Please design the arm by which an air cylinder swings a hoe blade's shaft.

Datum is the shaft's axis. The arm is welded to a sleeve 30 mm in outside diameter. The cylinder's eye hangs under the arm on a stud of 9.94, 62 from the axis, and pushes with 563 N. From the top of that eye to the bearing block above there are 10 mm.

The arm also carries a striker, a plate 20 wide that meets a rubber stop when the blade is shut. Its seat lies 12 from the stud's centre and faces 66 degrees away from the arm's direction. Right-hand blades need it on one side, left-hand blades on the other. The motion reverses up to eight times a second. Total for both hands: 320 a year.

Left and right levers would differ only in the striker's side, so I give the arm a seat on both sides. One part then serves both hands.

It is a flat plate of 8 mm S355, which fits the 10 of height with 2 to spare. Round the sleeve it has a radius of 23, which leaves nearly 8 of metal outside the 30.2 hole for the weld. From there it tapers toward the stud. Beyond the ring, 563 N × 39 mm = 22 N·m bends a section about 40 × 8, only some 10 MPa. That suits a piece that reverses millions of times with a weld on it.

The end is cut to two slanting flats, each 20 long and 12 from the stud's centre, so the striker meets its stop squarely. The stud hole keeps 7 of metal to each flat.

Outline and sleeve hole are laser cut. The stud hole is reamed to 10 in a jig, because it sets the 62 lever.

CAD program (CadQuery, mm):

```python
"""Lever. Its end has a flat for the striker on each side, so that it serves left and right."""

from math import cos, radians, sin
import cadquery as cq


def polar(origin, radius, angle):
    return origin[0] + radius * cos(radians(angle)), origin[1] + radius * sin(radians(angle))


LEVER_HUB_D = 30
LEVER_R = 62
LEVER_T = 8
LEVER_END = 12
SWING = 48
RAM_EYE = 10
STRIKER = (20, 6, 22)

slant = 90 - SWING / 2
tip, heel = (polar(polar((LEVER_R, 0), LEVER_END, slant), STRIKER[0] / 2, slant + turn) for turn in (-90, 90))
lever = (
    cq.Workplane("XY")
    .circle(23)
    .extrude(LEVER_T)
    .polyline([(0, -23), (heel[0], -heel[1]), (tip[0], -tip[1]), tip, heel, (0, 23)])
    .close()
    .extrude(LEVER_T)
    .faces(">Z")
    .workplane(origin=(0, 0, 0))
    .hole(LEVER_HUB_D + 0.2)
    .pushPoints([(LEVER_R, 0)])
    .hole(RAM_EYE)
)

result = lever
```
